Two AA cells lie side by side, head to tail, in a child's hand control. At one end of the bay they have to be joined in series.

The support is a plastic rib, 1.2 mm thick at its tip and 24 mm wide, hanging from the case. It thickens upward by 0.5° a side, and both long edges of its tip have 0.3 mm chamfers. Datum: the middle of its tip, on the cell side.

- Cell axes: 7.25 mm to either side, 6.5 mm up from the tip.
- One cell meets the part with its plus end. At the other, a coil spring, 4.6 mm outside and 3.8 mm inside, is soldered on and must be centred.
- Cells push with 2 to 4 N.
- Room: 0.5 mm behind the rib, where a catch moves, and 0.9 mm below its tip. The rib widens to the side walls from 4.9 mm up.
- It carries 0.4 A, must stay on when the cells are out, and is fitted without screw or glue.

Yearly need: 100,000.

With no screw or glue, the link has to hold itself on the rib, so it is a spring clip. Phosphor bronze is springy, conducts well and takes solder. The link is stamped from 0.2 mm strip, embossed and bent.

It is 23.5 mm wide and folds round the rib's tip like a hairpin. The face on the cell side is 10 mm high, covers both cell axes and leans on the rib, so the cells' push goes into the plastic and not into the folds. The back leg is 4 mm high. It is drawn free, leaning in by 3.5°. The rib springs it open, and there it takes only 0.2 mm of the room behind. With the rib's draft the pinch comes to 4.5°, or 0.28 mm at the leg's end; an error of 1° in each of the two folds still leaves 2.5°, or 0.16 mm. A lean of 0.8° would give a pinch of only 1.8°, or 0.11 mm, which the same error can use up, so that the link would drop off when the cells are out. The free leg's end is 0.98 mm from the face, wide enough to start over the rib's tip, which is 0.6 mm across between its chamfers.

Two equal pips, 0.4 mm high, stand on the cell axes. One meets the plus end. The other, 3.6 mm across at its base, centres the spring with 0.1 mm to spare all round.

CAD program (FreeCAD, mm):

```python
"""Cell link."""

import FreeCAD as App
import Part
from FreeCAD import Vector
from math import cos, radians, sin

CELL_X = 7.25
CELL_Z = 8.8
RIB_T = 1.2
RIB_TIP = 2.3
CONTACT_T, CONTACT_W, CONTACT_BEND, CONTACT_BACK, CONTACT_FACE = 0.2, 9, 0.4, 4, 10
CONTACT_PINCH = 3.5  # degrees: the free back leg leans in by this, and the rib springs it open
PIP_D, PIP_H = 2.8, 0.4  # meets a cell's plus end, or centres a spring


def sind(angle):
    return sin(radians(angle))


def cosd(angle):
    return cos(radians(angle))


def polar(radius, angle):
    return Vector(0, radius * cosd(angle), radius * sind(angle))


def bent_strip(start, heading, folds, last, thickness):
    """Side view of a strip. Its underside runs from start; a fold is (flat before it, angle, inside radius), + toward the top side."""
    point, stations = start, []
    for flat, angle, radius in [*folds, (last, 0, 0)]:
        stations.append((point, heading))
        point = point + polar(flat, heading)
        stations.append((point, heading))
        if angle:
            arm = radius + thickness if angle > 0 else -radius
            centre = point + polar(arm, heading + 90)
            stations.append((centre - polar(arm, heading + angle / 2 + 90), heading + angle / 2))
            heading += angle
            point = centre - polar(arm, heading + 90)
    sides = [[p + polar(t, h + 90) for p, h in stations] for t in (0, thickness)]
    edges = []
    for side in sides:
        for k in range(0, len(side), 3):
            edges.append(Part.LineSegment(side[k], side[k + 1]).toShape())
            if k + 2 < len(side):
                edges.append(Part.Arc(*side[k + 1:k + 4]).toShape())
    edges.append(Part.LineSegment(sides[0][0], sides[1][0]).toShape())
    edges.append(Part.LineSegment(sides[0][-1], sides[1][-1]).toShape())
    return Part.Face(Part.Wire(Part.sortEdges(edges)[0]))


def contact_folds():
    """The hairpin over the rib, and the face that the cell meets."""
    return [(CONTACT_BACK - CONTACT_BEND, -90 - CONTACT_PINCH, CONTACT_BEND), (RIB_T - 2 * CONTACT_BEND, -90, CONTACT_BEND)], CONTACT_FACE - CONTACT_BEND


def contact_start():
    """The end of the back leg, as (y, z)."""
    return Vector(0, RIB_T - CONTACT_BEND, CONTACT_BEND) + polar(CONTACT_BEND, CONTACT_PINCH) + polar(CONTACT_BACK - CONTACT_BEND, 90 + CONTACT_PINCH)


width = CONTACT_W + 2 * CELL_X
pips = [-CELL_X, CELL_X]

profile = bent_strip(contact_start(), CONTACT_PINCH - 90, *contact_folds(), CONTACT_T)
strip = profile.translated(Vector(-width / 2, 0, 0)).extrude(Vector(width, 0, 0))
bumps, dents = [
    [Part.makeCone(PIP_D / 2 + PIP_H, PIP_D / 2, PIP_H, Vector(x, y, CELL_Z - RIB_TIP), Vector(0, -1, 0)) for x in pips]
    for y in (-CONTACT_T, 0)
]
part = strip.fuse(bumps).removeSplitter().cut(dents)

result = part.removeSplitter()
Part.show(result)
```
